We need the seal between lid and pot of a paint tank at 4.1 bar. Datum is the flat underside of the lid, on the tank's axis. The seal lives in a groove there. Its outer wall is the lid's skirt, 262 mm inside diameter, with a 4 mm radius in the corner. Its inner wall is a ring of 6 mm round rod that touches the underside and measures 242 mm over its outside. The pot's rim is a rounded bead whose crown, 257 mm in diameter, stands 6.5 mm below the datum when the lid is clamped. The seal must stay in the lid when that is lifted off and turned over for cleaning, and must come out by hand. It meets water-borne paint, alcohols, ketones and esters at 5 to 40 °C. Quantity: 1,200 a year.

EPDM bears water, alcohols, ketones and esters, so the material follows from the paints. It would swell in white spirit or xylene, which the cleaning instructions must say.

The ring is 8 mm thick. Clamped to 6.5 mm it is squeezed by 1.5 mm, or 19%, enough to follow small errors in rim and lid.

Two features hold it in the lid. Its outside is 264 mm, 2 mm over the skirt's bore, so it sits under light pressure. At the top of its inner edge a lip reaches 1.5 mm inward, into the wedge between the round rod and the lid, and snaps behind the rod. The top outer corner has a 4 mm radius to match the lid's.

I compression mould it. A ring cut from sheet would have no lip, and the whole middle of the sheet would be scrap.

CAD program (OpenSCAD, mm):

```openscad
// Lid gasket.

$fn = 360;

// Lid: PTFE-lined
lid_r = 137;
lid_t = 6;
lid_corner = 10;

// Gasket: its lip snaps behind a ring of rod, which forms a groove with the skirt
inner = 121;
thick = 8;
tight = 2;
lip = 1.5;
rod = 6;

outer = lid_r - lid_t + tight / 2;
corner = lid_corner - lid_t;

module gasket() {
    rotate_extrude()
        polygon(concat(
            [
                [inner - lip, 0],
                [inner, -rod / 2],
                [inner, -thick],
                [outer, -thick]
            ],
            [for (a = [0:5:90])
                [outer - corner + corner * cos(a), -corner + corner * sin(a)]]
        ));
}

gasket();
```
